The part joins the two uprights of a glazed door leaf at the top and carries the door closer. 200 are made a year.

Datum: middle of the rail; x toward the hinges, z up.

- The uprights are 664 apart and 45 thick. Each is held by two ST4.2 screws driven along x: one at z = 35, 14.25 toward the chamber, and one at z = -35, 14.25 toward the outside.
- The leaf's top edge is at z = 62; the window's visible edge is at z = -62.
- The pane's rubber channel is 9 wide, 13 over its soft fins, and enters 14 deep.
- The closer sits on the chamber side. Its four M5 screws, at x = 102 and 272, z = -45 and -3, thread into a bar 200 x 88.9 x 9.5 inside the rail, from z = -60 to 29.
- 300 N on the handle of the fully open leaf puts an estimated 920 N on the worst of these screws.
- A 10 mm magnet sits in the top at x = -305.
- Wiped with isopropanol.

Glazing groove, screw seats and a hollow for the closer's bar are all constant along x, which makes this an extrusion: 6063-T6 with 2 mm walls, sawn to 664 and anodised.

The section is 45 x 124. Its lower edge has a groove 12 wide and 14 deep, which nips the channel's fins by 0.5 a side. Beside the groove, 12.5 mm stays free for the 9.5 bar.

Two open screw ports with a 3.3 mm core run the whole length, so the end screws cut their own threads and no end is drilled or tapped. The chamber-side port lies above the bar and the other on the outer wall, so the bar slides in past both.

Four 5.5 holes pass the closer's screws, and a 10 mm hole in the top takes the magnet. The thread load goes into the bar, which spreads it over the wall. I estimate 120 MPa there, still to be tested.

CAD program (FreeCAD, mm):

```python
"""Passive top rail."""

import math
import FreeCAD as App
import Part
from FreeCAD import Vector

STOUT = 1.9
TUBE = 38.1
CLEAR = {3: 3.4, 4: 4.5, 5: 5.5, 6: 6.6, 8: 9, 10: 11}
TAPPING_PILOT = 3.3
WIDTH = 2400
CABINET = 380
PASSAGE = WIDTH - 2 * CABINET
FLOOR, CEILING = TUBE + STOUT, 2010  # the doorway runs between these heights
FRAME_W = 21
PROFILE_WALL, PROFILE_R = 2, 0.5
LEAF_T, LEAF_GAP = 45, 6
DOOR_H, DOOR_MID = CEILING - FLOOR, (CEILING + FLOOR) / 2
LEAF_EDGE = PASSAGE / 2 - FRAME_W - LEAF_GAP
LEAF_H = DOOR_H - 2 * (FRAME_W + LEAF_GAP)
LEAF_LOW, LEAF_HIGH = DOOR_MID - LEAF_H / 2, DOOR_MID + LEAF_H / 2
HINGE_STILE = 56
MEETING_STILE = 70
RAIL_H = 124
PANE_IN, PANE_OUT = LEAF_GAP / 2 + MEETING_STILE, LEAF_EDGE - HINGE_STILE
RAIL_L, RAIL_X = PANE_OUT - PANE_IN, (PANE_OUT + PANE_IN) / 2
HANDLE_Z = 1063
RAIL_ZS = (LEAF_LOW + RAIL_H / 2, HANDLE_Z, LEAF_HIGH - RAIL_H / 2)
GROOVE_W = 12
GROOVE = 14
PORTS = [(14.25, 35), (-14.25, -35)]
REED_X = 100
REED_D = 10
PINION = (592, 62)
CLOSER_Z = 1897
CLOSER_SCREWS = [(x, z) for x in (-85, 85) for z in (-21, 21)]


def at_end(y, z):
    """Point on the end of the rail where its sections are drawn."""
    return Vector(-RAIL_L / 2, y, z)


def polar(radius, degrees):
    return at_end(radius * math.cos(math.radians(degrees)), radius * math.sin(math.radians(degrees)))


def prism(wire):
    """Extrudes a section over the length of the rail."""
    return Part.Face(wire).extrude(Vector(RAIL_L, 0, 0))


def holes(shape, points, direction, d, reach=4):
    """Round holes that run so far to each side of their points."""
    return shape.cut([Part.makeCylinder(d / 2, 2 * reach, p - direction * reach, direction) for p in points])


def bar(inset):
    """Solid rail with a glazing groove below, its faces set in so far and its long edges rounded."""
    y, z = LEAF_T / 2 - inset, RAIL_H / 2 - inset
    groove_y, groove_z = GROOVE_W / 2 + inset, GROOVE - RAIL_H / 2 + inset
    points = [
        (-y, -z), (-groove_y, -z), (-groove_y, groove_z), (groove_y, groove_z),
        (groove_y, -z), (y, -z), (y, z), (-y, z), (-y, -z),
    ]
    solid = prism(Part.makePolygon([at_end(*p) for p in points]))
    return solid.makeFillet(PROFILE_R, [e for e in solid.Edges if e.BoundBox.XLength > RAIL_L / 2])


def port(y, z):
    """Open screw port, with a web to the nearer side wall."""
    inner, outer = TAPPING_PILOT / 2, TAPPING_PILOT / 2 + PROFILE_WALL
    web_l, web_t = 7, 3
    web = math.degrees(math.asin(web_t / 2 / outer))
    low, high = at_end(web_l, -web_t / 2), at_end(web_l, web_t / 2)
    section = [
        Part.Arc(polar(outer, web), polar(outer, 90), polar(outer, 150)),
        Part.LineSegment(polar(outer, 150), polar(inner, 150)),
        Part.Arc(polar(inner, 150), polar(inner, 0), polar(inner, 210)),
        Part.LineSegment(polar(inner, 210), polar(outer, 210)),
        Part.Arc(polar(outer, 210), polar(outer, 270), polar(outer, -web)),
        Part.LineSegment(polar(outer, -web), low),
        Part.LineSegment(low, high),
        Part.LineSegment(high, polar(outer, web)),
    ]
    solid = prism(Part.Wire([s.toShape() for s in section]))
    solid.rotate(Vector(0, 0, 0), Vector(1, 0, 0), 0 if y > 0 else 180)
    return solid.translated(Vector(0, y, z))


def rail():
    tube = bar(0).cut(bar(PROFILE_WALL))
    return tube.fuse([port(y, z) for y, z in PORTS]).removeSplitter()


def top_rail():
    screws = [Vector(PINION[0] + x - RAIL_X, LEAF_T / 2, CLOSER_Z + z - RAIL_ZS[2]) for x, z in CLOSER_SCREWS]
    shape = holes(rail(), screws, Vector(0, 1, 0), CLEAR[5])
    return holes(shape, [Vector(REED_X - RAIL_X, 0, RAIL_H / 2)], Vector(0, 0, 1), REED_D)


result = top_rail().mirror(Vector(0, 0, 0), Vector(0, 1, 0))
Part.show(result)
```
